Each upright blade of a small wind turbine is held at its foot by an arm from the central hub. Distances run outward from the turbine's axis. The hub has a slot 40.5 mm wide and 2 deep from radius 28 out to 70, with 6.6 mm screw holes at 45 and 61; a disc lies on top of the arms, and rivet heads 1.7 high hang under it over the hub, out to radius 31.8. The blade stands on the arm at 325, with two M6 threads 28 mm to either side of the arm's middle line. It weighs 1.05 kg. A second arm holds its top, and at 500 rpm each of the two is pulled outward with 470 N. A fixed post ends 35 below the arms. Six a year, for outdoor use.

The outward pull is harmless: 470 N on the 33.4 × 5 mm left beside a screw hole is 3 MPa. The blade's weight bends the arm more. If the other end gave no help, 10.3 N at 255 mm from the hub's edge would give 2.6 N m, or 16 MPa on 40 × 5 mm. So a flat 5 mm strip of 5052 will do, laser-cut with no bend.

Thickness has a second job. In a 2 mm slot the arm stands 3 mm proud of the hub, which keeps the disc off it and leaves room for the rivet heads.

The strip is 40 mm wide for the 40.5 mm slot. Its straight edge is pushed against one wall of the slot before the screws are tightened, and that sets the blade's angle. At the outer end it widens to a head of 26 × 72 mm, enough to surround the blade's two screws. Corners are rounded to 3 mm.

The model, in build123d:

```python
"""Lower arm."""

from build123d import *

CLEAR = {3: 3.4, 4: 4.5, 5: 5.5, 6: 6.6, 8: 9, 10: 11}
ARM_W = 40
ARM_T = 5
ARM_START = 32
ARM_HEAD = (26, 72)
ARM_SCREW_R = (45, 61)
BLADE_R = 325
BLADE_PORT = 28


def shifted(points, by):
    return [(x + by[0], y + by[1]) for x, y in points]


PORTS = [(0, -BLADE_PORT), (0, BLADE_PORT)]

with BuildPart() as arm:
    with BuildSketch() as plan:
        with Locations((ARM_START, 0)):
            Rectangle(BLADE_R - ARM_START, ARM_W, align=(Align.MIN, Align.CENTER))
        with Locations((BLADE_R, 0)):
            Rectangle(*ARM_HEAD)
        fillet(plan.vertices(), 3)
        with Locations(*[(r, 0) for r in ARM_SCREW_R], *shifted(PORTS, (BLADE_R, 0))):
            Circle(CLEAR[6] / 2, mode=Mode.SUBTRACT)
    extrude(amount=ARM_T)

result = arm.part
```
